As a bolt cutter's edges wear, its lower jaw has to be driven further. This arm carries the jaw's tail bolt and swings on the handle head to do that.

Datum: the arm's rivet, shank 5.38 mm, through a head lug 7 mm thick and 5 mm in radius. X is negative toward the jaws; Y points to the head.

The tail bolt is at (-39, 3.3), through a jaw tail 7 mm thick that reaches 7.7 mm round it. It comes from behind: washer seat 7.1 mm behind the middle plane, 6.2 mm shank to 4.8 mm ahead, then M6 x 0.75 with its tip at 11.2 mm. At X = -24 an M6 x 25 screw, threaded in the arm, pushes on the head at Y = 10.9. At X = -10.5 an M5 x 25 screw with a 15 mm washer pulls the arm to the head. Between X = -30 and -10 the head's edge slopes from 10.8 to 9.5 mm above the datum.

Swing: -4 to +5 degrees. The jaw presses the tail bolt toward the head with 4.3 kN. Outdoors, 50,000 a year.

The M6 screw takes 4.27 x 39/24 = 6.9 kN, so its thread decides the layout. I slot the arm from both ends, 7.2 mm wide, for the jaw's tail and the head's lug, and leave a solid bridge between. With a pad under the arm, the M6 thread is about 12 mm long, twice its diameter.

The locking screw has to stay straight while the arm tilts. Its hole is 6.6 mm for an M5 screw, and its washer rocks on a crown of 7.4 mm radius; the metal beside the crown is cut away so the washer can tip.

The body is 14 mm wide. Its front rises toward the tail bolt's eye, where the front cheek stands out to 10.4 mm and holds 4.8 mm of M6 x 0.75 thread. The shank runs in a 6.3 mm bore.

The shape suits a drop forging in C45, drilled, slotted with a disc cutter, toughened to 32 HRC and painted.

The model, in CadQuery:

```python
"""Adjusting arm."""

import math

import cadquery as cq

JAW_TAIL = (62.5, 21)
TOGGLE = 4  # the centre bolt stands this far behind the tail bolts
PIVOT_BOLT_D = 6
PIVOT_BORE = 6.3
FORK_PLAY = 0.1
DRAFT = 7
JAW_T = 7
TAIL_BOSS_R = 8
BOSS_FACE_R = 5.6
SLOT_W = JAW_T + 2 * FORK_PLAY
FRONT_FACE = 10.4  # the front eyes stand out to take the bolts' threads
REAR_BOSS, REAR_FACE = 8, 7.1  # the rear eyes are faced for the bolts' heads
RIVET_AT = (35, -24.3)
RIVET_D = 5.5
ARM_T, ARM_EDGE = 14, 1.2
ARM_EYE = (-TOGGLE - RIVET_AT[0], -JAW_TAIL[1] - RIVET_AT[1])
ARM_OUTLINE = [(-41, 8.8, 3), (-41, -3, 3), (-34, -4, 5), (-28.5, -7.9, 6), (6.3, -7.8, 6.5), (6.3, 6.3, 6), (-32, 8.3, 5)]
SCREW_PAD, SCREW_PAD_T = [(-30, -5, 1), (-29, -9, 2), (-5, -9, 2), (-4, -5, 1)], 10  # under the arm
ARM_RAMP = [(-50, 10, 0), (-33, 10, 8), (-26, ARM_T / 2, 8), (20, ARM_T / 2, 0)]  # x, z: the arm's front rises to its eye
BRIDGE = [(-30, -16), (-30, 5), (-6.3, 0), (-0.3, -16)]  # what the slot leaves between the cheeks
FEED_D = 6
FEED_X = -24
LOCK_X = -10.5
LOCK_HOLE_D = 6.6
CROWN_R, RELIEF_Y, RELIEF_W, RELIEF_R = 7.4, -6.5, 20, 2  # the washer rocks on a crown, and stays square to its screw at any setting
PILOT_BORE = 2


def outline(corners, inset=0, z=0):
    """A closed wire through (x, y, radius) corners, counterclockwise, drawn in by the inset."""
    points = [cq.Vector(x, y, z) for x, y, _ in corners]
    bends = []
    for i, (_, _, radius) in enumerate(corners):
        point = points[i]
        if not radius:
            bends.append([point])
            continue
        back = (points[i - 1] - point).normalized()
        ahead = (points[(i + 1) % len(points)] - point).normalized()
        half = back.getAngle(ahead) / 2
        inward = (back + ahead).normalized()
        center = point + inward * (radius / math.sin(half))
        reach = radius / math.tan(half)
        # outer corners tighten with the inset, inner ones open
        scale = 1 - math.copysign(inset, ahead.cross(back).z) / radius
        arc = (point + back * reach, center - inward * radius, point + ahead * reach)
        bends.append([center + (p - center) * scale for p in arc])

    edges = []
    for i, bend in enumerate(bends):
        if len(bend) == 3:
            edges.append(cq.Edge.makeThreePointArc(*bend))
        edges.append(cq.Edge.makeLine(bend[-1], bends[(i + 1) % len(bends)][0]))
    return cq.Wire.assembleEdges(edges)


def pad(corners, thickness, edge=0):
    """The front half of a forged slab, drafted from the parting plane, its edge rounded."""
    height = thickness / 2
    inset = height * math.tan(math.radians(DRAFT))
    slab = cq.Workplane(obj=cq.Solid.makeLoft([outline(corners), outline(corners, inset, height)], True))
    if edge:
        slab = slab.faces(">Z").edges().fillet(edge)
    return slab


def boss(radius):
    """A fork's eye, before it is slotted."""
    profile = outline([(0, -REAR_BOSS, 0), (BOSS_FACE_R, -REAR_BOSS, 1), (radius - 0.6, -4.8, 3), (radius, 0, 0),
                       (radius - 0.8, 6.5, 3), (BOSS_FACE_R, FRONT_FACE, 1.5), (0, FRONT_FACE, 0)])
    return (
        cq.Workplane(obj=profile).toPending()
        .revolve(360, (0, 0, 0), (0, 1, 0))
        .rotate((0, 0, 0), (1, 0, 0), 90)
    )


def eye_holes():
    """Reamed through the rear cheek and into the front one, which is tapped beyond."""
    bore = (
        cq.Workplane(origin=(0, 0, SLOT_W / 2 + PILOT_BORE))
        .circle(PIVOT_BORE / 2)
        .extrude(-2 * FRONT_FACE)
    )
    return cq.Workplane().circle(PIVOT_BOLT_D / 2).extrude(FRONT_FACE).union(bore)


def arm_forging():
    above = outline([*ARM_RAMP, (ARM_RAMP[-1][0], ARM_T, 0), (ARM_RAMP[0][0], ARM_T, 0)])
    ramp = (
        cq.Workplane(obj=above).toPending()
        .extrude(2 * ARM_T)
        .rotate((0, 0, 0), (1, 0, 0), 90)
        .translate((0, ARM_T, 0))
    )
    arm = pad(ARM_OUTLINE, 2 * FRONT_FACE).cut(ramp)
    front = [edge for face in arm.faces().vals() if face.normalAt().z > 0.5 for edge in face.Edges()]
    rim = [edge for edge in front if sum(edge.isSame(other) for other in front) == 1]
    arm = arm.newObject(rim).fillet(ARM_EDGE)
    arm = arm.union(pad(ARM_OUTLINE, ARM_T, ARM_EDGE).mirror("XY"))
    screw_pad = pad(SCREW_PAD, SCREW_PAD_T, ARM_EDGE)
    arm = arm.union(screw_pad.union(screw_pad.mirror("XY")))
    return arm.union(boss(TAIL_BOSS_R).translate((*ARM_EYE, 0)))


# the slot
slot = (
    cq.Workplane(origin=(0, 0, -SLOT_W / 2))
    .rect(120, 60)
    .polyline(BRIDGE).close()
    .extrude(SLOT_W)
)

# the washer's crown
crown = cq.Workplane(origin=(LOCK_X, 0, 0)).cylinder(2 * ARM_T, CROWN_R)
relief = (
    cq.Workplane(origin=(LOCK_X, RELIEF_Y - 2 * RELIEF_R, 0))
    .box(RELIEF_W, 4 * RELIEF_R, 2 * ARM_T)
    .edges("|Z").fillet(RELIEF_R)
    .cut(crown)
)

arm = (
    arm_forging()
    .cut(slot)
    .cut(relief)
    .cut(cq.Workplane().cylinder(2 * ARM_T, RIVET_D / 2))
    .cut(cq.Workplane(origin=(0, 0, -REAR_FACE)).rect(120, 60).extrude(-REAR_BOSS))
    .cut(eye_holes().translate((*ARM_EYE, 0)))
)
for x, d in (FEED_X, FEED_D), (LOCK_X, LOCK_HOLE_D):
    arm = arm.cut(cq.Workplane("XZ", origin=(x, ARM_T, 0)).circle(d / 2).extrude(2 * ARM_T))

result = arm
```
